Seven hollow spindles turn the stirrers of a lab tester at up to 350 rpm; that makes 2,100 a year. Heights are from the underside of the head plate. Two 6002 bearings (15 × 32 × 9) sit in a housing at −69 to −60 and −14 to −5, and a spring preloads them with 60 N.

Belt pulleys with a 14 mm bore and set screws sit between +12 and +69. Allow 100 N of belt pull at +45 and 1.15 N·m. A plastic nose is pressed on just below the lower bearing, and a plastic cap from +73 up. Each wants about 12 of seat, and their bores will follow yours. A 9.53 mm shaft slides through by hand, guided only in nose and cap. Runout shows at the paddle, far below, so keep it small. The air is warm and damp.

Everything passes over the ends, so the diameters step down from the middle. An 18 mm shoulder, 46 long, spaces the bearings. The journals are 15.01, a light press, and the pulley seat is 13.98. The ends are smaller again: 14.6 for the nose, so that the lower bearing passes, and 13.6 for the cap, so that the pulleys do. Both ends are knurled to grip the plastic.

The bore is 10, which clears the sliding shaft by 0.47 and leaves a 2 mm wall under the pulleys' set screws. Belt pull bends the pulley seat most at its lower end: 100 N × 46 mm / 198 mm³ = 23 MPa, which is low.

Stainless 303 machines well and stands the damp. The spindle is turned from tube, 166 long. The journals are then ground between centres, since their runout would be magnified at the paddle.

The model, in CadQuery:

```python
"""Spindle."""

import cadquery as cq

BEARING_Z = (-69, -14)
BEARING_W = 9
SPINDLE_LOW, SPINDLE_TOP, PULLEY_BORE = -81, 85, 14
CAP_LOW = 73


def section(outside, inside):
    """Half a turned piece, from (diameter, z) rising outside and inside."""
    return cq.Workplane("XZ").polyline([(d / 2, z) for d, z in [*outside, *inside[::-1]]]).close()


JOURNAL_D, SEAT_D, SPINDLE_D, SPINDLE_BORE = 15.01, PULLEY_BORE - 0.02, 18, 10
SHOULDER_Z, JOURNAL_TOP = (BEARING_Z[0] + BEARING_W, BEARING_Z[1]), -2
NOSE_SEAT_D, CAP_SEAT_D = 14.6, 13.6  # both knurled, and small enough for bearings and pulleys to pass

SPINDLE_OUTSIDE = [
    (NOSE_SEAT_D - 1, SPINDLE_LOW),
    (NOSE_SEAT_D, SPINDLE_LOW + 0.5),
    (NOSE_SEAT_D, BEARING_Z[0] - 0.2),
    (JOURNAL_D, BEARING_Z[0] + 0.2),
    (JOURNAL_D, SHOULDER_Z[0]),
    (SPINDLE_D, SHOULDER_Z[0]),
    (SPINDLE_D, SHOULDER_Z[1]),
    (JOURNAL_D, SHOULDER_Z[1]),
    (JOURNAL_D, JOURNAL_TOP),
    (SEAT_D, JOURNAL_TOP + 1),
    (SEAT_D, CAP_LOW - 2),
    (CAP_SEAT_D, CAP_LOW - 1.6),
    (CAP_SEAT_D, SPINDLE_TOP - 0.5),
    (CAP_SEAT_D - 1, SPINDLE_TOP),
]

SPINDLE_INSIDE = [
    (SPINDLE_BORE + 1, SPINDLE_LOW),
    (SPINDLE_BORE, SPINDLE_LOW + 0.5),
    (SPINDLE_BORE, SPINDLE_TOP - 0.5),
    (SPINDLE_BORE + 1, SPINDLE_TOP),
]

spindle = section(SPINDLE_OUTSIDE, SPINDLE_INSIDE).revolve(360, (0, 0, 0), (0, 1, 0))

result = spindle
```
